Behind a window in a robot's rear shell, the user finds a main switch, a charge socket and a brake release button. Please design what holds them.

The window is 92 mm wide and 40 mm high. Its middle is 127.1 mm above the base plate's top, and the shell's inner radius is 262 mm from the robot's axis. The units' seating face is to be 247 mm from that axis. The rocker switch snaps into a cut-out of 19.2 x 12.9 mm, and its rim is 21 x 15 mm. Socket and button each have an M16 thread; the socket's flange is 19 mm across.

The base plate offers two M6 threads, 225 mm from the axis and 47 mm to either side of the window's middle. A deck closes the space 178 mm above the plate. A thumb or a plug pushes with up to 50 N. Indoors, 200 a year.

The push of 50 N acts 127 mm above the fixing, so stiffness matters more than strength. An angle 112 mm wide in 2.28 mm mild steel gives by 50 x 127³ / (3 x 210,000 x 110.6) = 1.5 mm, and the foot's flexing between screws and bend adds about 0.8 mm. The bend sees 50 x 127 / 97 = 65 MPa. Both are acceptable without ribs.

Laser cutting gives the snap-in cut-out its size directly. One bend makes the foot, and powder coating finishes the visible face. At 0.06 to 0.1 mm a face the coating would narrow the cut-out by up to 0.2 mm, so the cut-out's edges are masked.

The three units stand in a row at 30 mm pitch: switch on the left, socket in the middle, button on the right, seen from outside. The switch's rim then ends 40.5 mm from the middle, inside the window's 46. The M16 holes are 16.3 mm.

The upright ends 154 mm above the plate, which leaves 19 mm of metal over the round holes. The foot reaches in to 214 mm and has two 6.6 mm holes.

The model, in build123d:

```python
"""Service panel. The robot's axis is z and the panel faces +x; z = 0 is the floor, and the base plate's top lies at z = 107.94."""

import math
from build123d import *

BASE_T = 7.94
GAUGE_13 = 2.28
CLEARANCE = {3: 3.4, 4: 4.5, 6: 6.6, 8: 9}  # holes for metric screws
REAR = 90
SIDES = (-1, 1)
SERVICE_Z = 235
SERVICE_SPREAD = 48
SERVICE_BEARING = REAR + SERVICE_SPREAD
CASTOR_H = 100  # floor to the base plate's underside
BASE_Z = CASTOR_H + BASE_T
SERVICE_R, SERVICE_TOP, SERVICE_FOOT, SERVICE_SCREW_R = 247, 262, 214, 225
SERVICE_W = 112
SERVICE_SCREW_X = 47
SERVICE_PITCH = 30
SWITCH_CUT = (19.2, 12.9)
PANEL_THREAD = 16


def turns(path):
    """The left normals of a path's legs, and the angle by which it turns left at each point."""
    ways = [(Vector(b[:2]) - Vector(a[:2])).normalized() for a, b in zip(path, path[1:])]
    angles = [math.degrees(math.atan2(a.cross(b).Z, a.dot(b))) for a, b in zip(ways, ways[1:])]
    return [Vector(-way.Y, way.X) for way in ways], [0, *angles, 0]


def shifted(path, by):
    """The path that runs parallel to this one, on its left."""
    normals, angles = turns(path)
    out = []
    for point, before, after, angle in zip(path, [normals[0], *normals], [*normals, normals[-1]], angles):
        spot = Vector(point[:2]) + (before + after) * (by / (1 + before.dot(after)))
        out.append((spot.X, spot.Y, *(radius - by * math.copysign(1, angle) for radius in point[2:])))
    return out


def outline(path, plane=Plane.XZ):
    """A closed sketch through the points; a third number rounds that corner."""
    with BuildSketch(plane) as sketch:
        Polygon(*(point[:2] for point in path), align=None)
        for u, v, radius in (point for point in path if len(point) > 2):
            fillet(sketch.vertices().sort_by_distance((u, v, 0))[0], radius)
    return sketch.sketch.faces()[0]


def wall(path, thickness):
    """The section of a wall that lies on the left of the path."""
    return outline([*path, *shifted(path, thickness)[::-1]])


def bent(thickness, *corners):
    """A strip of sheet on the left of the corners, with an inner bend radius of one thickness."""
    angles = turns(corners)[1]
    return [corners[0], *((*corner, thickness * (2 if angle > 0 else 1)) for corner, angle in zip(corners[1:-1], angles[1:-1])), corners[-1]], thickness


def strip(section, width, corner=3):
    """Adds a bent strip, as wide in y as given, with its four free corners rounded."""
    path, thickness = section
    blank = extrude(wall(path, thickness), amount=width / 2, both=True)
    tips = [(u, y, v) for u, v in (shifted(path, thickness / 2)[end][:2] for end in (0, -1)) for y in (-width / 2, width / 2)]
    fillet([blank.edges().sort_by_distance(tip)[0] for tip in tips], corner)


def holes(d, places, depth=20):
    """Cuts a hole along the z of each place, as deep to either side."""
    with Locations(*places):
        Cylinder(d / 2, 2 * depth, mode=Mode.SUBTRACT)


def radial(bearing, r, z, lean=0):
    """A place on a round wall: z points outward, leaning up, and x runs level."""
    return Rot(0, 0, bearing) * Pos(r, 0, z) * Rot(0, -lean, 0) * Location(Plane.YZ)


def face_on(bearing, r, z, x=0):
    return radial(bearing, r, z) * Pos(x, 0)


SWITCH, CHARGER, RELEASE = (face_on(SERVICE_BEARING, SERVICE_R, SERVICE_Z, k * SERVICE_PITCH) for k in (-1, 0, 1))
SERVICE_PANEL = bent(GAUGE_13, (SERVICE_FOOT, BASE_Z), (SERVICE_R, BASE_Z), (SERVICE_R, SERVICE_TOP))

back = Rot(0, 0, -SERVICE_BEARING)
with BuildPart() as panel:
    strip(SERVICE_PANEL, SERVICE_W)
    holes(CLEARANCE[6], [Pos(SERVICE_SCREW_R, side * SERVICE_SCREW_X, BASE_Z) for side in SIDES])
    holes(PANEL_THREAD + 0.3, [back * CHARGER, back * RELEASE])
    with Locations(back * SWITCH):
        Box(*SWITCH_CUT, 4 * GAUGE_13, mode=Mode.SUBTRACT)

result = panel.part
```
